- One of four landing legs of a spraying drone, leaning out 20° from upright. Datum: its lower end, distances along the leg.
- Both ends enter 18.1 mm bores, whose floors are 315.5 mm apart.
- M3 cross bolts, all fore and aft: at 11 mm (skid fitting), 36 mm (a crossbar that stops the legs from spreading) and 295.5 mm (frame socket).
- The skid's axis lies 11 mm below the lower end.
- Worst landing: 905 N straight up at the skid's axis. That is about 850 N along the leg and 310 N across it; above the crossbar, allow 1,000 N along it with the crossbar's pull.
- Wet with fertiliser and pesticide.
- 400 a year.

Between the skid and the crossbar the leg is a short cantilever; above that it is a strut. I saw it from phenolic laminate tube, which fertiliser doesn't corrode, 18 mm outside with a 4 mm wall.

At the crossbar, 310 N × 47 mm on a section modulus of 518 mm³ gives 28 MPa. The bolts run fore and aft and the leg bends sideways, so the 3.2 mm holes lie near the neutral axis and cost little strength.

As a strut with pinned ends, and taking 7 GPa for the laminate, it buckles at about π² × 7,000 × 4,660/315² = 3.2 kN, over three times the load. The three holes are drilled in one jig, so that they line up with the fittings.

CAD program (build123d, mm):

```python
"""Leg."""

import math
from build123d import *

ARM_Z = 368
PLATE_T = 3
BOX_H = 50
FLOOR_Z = ARM_Z - BOX_H / 2
BELLY_Z = FLOOR_Z - PLATE_T
GEAR_D = 18
GEAR_WALL = 4
FITTING_D = 24
LEG_LEAN = 20
CUSHION_D = 40
CROSS_D = 3.2  # for the M3 cross bolts
SKID_Z = CUSHION_D / 2
LEG_SPAN = (BELLY_Z - SKID_Z) / math.cos(math.radians(LEG_LEAN))
TEE_SEAT = 11
TEE_BOLT = 22
FOOT_SEAT = 14
FOOT_BOLT = 34
LEG_L = LEG_SPAN - TEE_SEAT - FOOT_SEAT
BAR_AT = 47
SUB, BASE = Mode.SUBTRACT, (Align.CENTER, Align.CENTER, Align.MIN)


def rod(d, a, b, mode=Mode.ADD):
    """A round boss or hole from a to b."""
    way = Vector(b) - Vector(a)
    add(Solid.make_cylinder(d / 2, way.length, Plane(a, z_dir=way)), mode=mode)


def make_ring(bore, d, length):
    with BuildPart() as part:
        Cylinder(d / 2, length, align=BASE)
        Hole(bore / 2)
    return part.part


def cross_hole(z, d=FITTING_D):
    rod(CROSS_D, (-d, 0, z), (d, 0, z), SUB)


def make_gear_tube(length, bolts, d=GEAR_D, wall=GEAR_WALL):
    with BuildPart() as part:
        add(make_ring(d - 2 * wall, d, length))
        for z in bolts:
            cross_hole(z)
    return part.part


LEG = (LEG_L, (TEE_BOLT - TEE_SEAT, BAR_AT - TEE_SEAT, LEG_SPAN - FOOT_BOLT - TEE_SEAT))

result = make_gear_tube(*LEG)
```
